At least 30 open micro tubes (body 10.8 mm, rim 13 mm, 38 mm from rim to tip) spin in this part of a vacuum concentrator at 1,300 to 1,600 rpm, and every tip must see 150 g at the lower speed. It drops by hand onto an 11.94 mm spindle and rests on a 20 mm collar; from the collar's top, a 3 mm cross pin 20 mm long lies 6.5 mm up and drives it, the spindle ends 30 mm up, a knob with a 6.6 mm bore, whose M6 stud reaches 9 mm below it into the spindle's thread, clamps it from above with up to 830 N, the bowl's floor is 12 mm down, and the room is 237 mm wide and 111 mm high. Tubes go in as opposite pairs, the part meets water and ethanol vapour at up to 65 °C and is taken out for washing, and 400 are needed a year.

150 g at 1,300 rpm, or 136 rad/s, needs tips at 150 x 9.81 / 136² = 0.080 m from the axis. The tubes lean at 45°, so each tip lies 27 mm further out than its rim, and the spin also presses the rim onto its seat. Twelve holes at 61.5 mm radius and 24 at 73 mm put the tips at 88 and 100 mm. The inner ones see 166 g.

Polypropylene stands ethanol and washing. The dish is moulded with web and cone both 3.5 mm thick, so these two cool evenly. The hub does not: the blank is drawn with a solid post 17.5 mm thick, which would cool far later and draw voids. The mould must get an 11.5 mm core pin there, which leaves a 3 mm wall, and the bore is then reamed to 12 mm. Holes square to the cone would need slides in the mould, so they are drilled: 11 mm, countersunk to 12.2 mm, which still carries the 13 mm rim. At 14 m/s the stress in a plain ring, before holes and tubes, is 900 x 14² = 0.18 MPa.

The hub is 32 mm high, 2 mm above the spindle's end, so the knob clamps the hub. A groove under it, 3.3 mm wide with a flared mouth, finds the pin. It is 9 mm deep and clears the pin by 1 mm, so the hub sits on the collar.

The model, in build123d:

```python
"""Rotor."""

from math import radians, tan
from build123d import *

SPINDLE_D = 12
ROTOR_Z = 10
PIN_D = 3
PIN_Z = ROTOR_Z + 6.5  # a rotor that misses the pin stands 8 high, and the knob's stud can't reach its thread
ROTOR_R, ROTOR_H, ROTOR_T, WEB_Z, CONE_R, ROTOR_HUB, ROTOR_HUB_H = 84, 45, 3.5, 14, 49, 17.5, 32
TUBE_HOLE, TUBE_MOUTH, TUBE_TILT, RINGS = 11, 12.2, 45, [(73, 24, 0), (61.5, 12, 7.5)]  # radius, count, first angle
ON_BASE, FROM_TOP = (Align.CENTER, Align.CENTER, Align.MIN), (Align.CENTER, Align.CENTER, Align.MAX)
TUBE_PLACES = [Rot(Z=first + 360 * k / n) * Pos(r, 0, WEB_Z + r - CONE_R) * Rot(Y=-TUBE_TILT) for r, n, first in RINGS for k in range(n)]


def turned(*outline, radii=()):
    """A body of revolution from (r, z) corners; radii are (corner's number, radius)."""
    with BuildPart() as body:
        with BuildSketch(Plane.XZ) as section:
            Polygon(*outline, align=None)
            for k, radius in radii:
                fillet(section.vertices().sort_by_distance((*outline[k], 0))[0], radius)
        revolve(axis=Axis.Z)
    return body.part


def punch(d, places, reach=8):
    """Cuts round holes through the wall at these places."""
    if places:
        with Locations(*places):
            Cylinder(d / 2, reach, mode=Mode.SUBTRACT)


def rotor_blank():
    """The dish before its bore and tube holes are cut, with the groove for the spindle's pin."""
    hub, under, half, deep = ROTOR_HUB / 2, WEB_Z - ROTOR_T, PIN_D / 2 + 0.15, PIN_Z - ROTOR_Z + PIN_D / 2 + 1
    knee = CONE_R + ROTOR_T * tan(radians(TUBE_TILT / 2))
    with BuildPart() as blank:
        add(turned((0, 0), (hub, 0), (hub + 0.1, under), (knee, under), (ROTOR_R, under + ROTOR_R - knee), (ROTOR_R - 0.1, ROTOR_H), (CONE_R + ROTOR_H - WEB_Z, ROTOR_H), (CONE_R, WEB_Z),
                   (hub + 0.1, WEB_Z), (hub - 0.1, ROTOR_HUB_H), (0, ROTOR_HUB_H), radii=[(2, 1), (3, 7.5), (7, 4), (8, 1)]))
        with BuildSketch(Plane.YZ):
            Polygon((0, 0), (half + 1, 0), (half + 0.2, 1.2), (half, deep), (0, deep), align=None)
            mirror(about=Plane.YZ)
        extrude(amount=ROTOR_HUB, both=True, mode=Mode.SUBTRACT)
    return blank.part


with BuildPart() as rotor:
    add(rotor_blank())
    Cylinder(SPINDLE_D / 2, ROTOR_H, align=ON_BASE, mode=Mode.SUBTRACT)
    punch(TUBE_HOLE, TUBE_PLACES, 12)
    with Locations(*[place * Pos(Z=0.5) for place in TUBE_PLACES]):
        Cone(TUBE_MOUTH / 2 - 1.5, TUBE_MOUTH / 2 + 0.5, 2, align=FROM_TOP, mode=Mode.SUBTRACT)

result = rotor.part
```
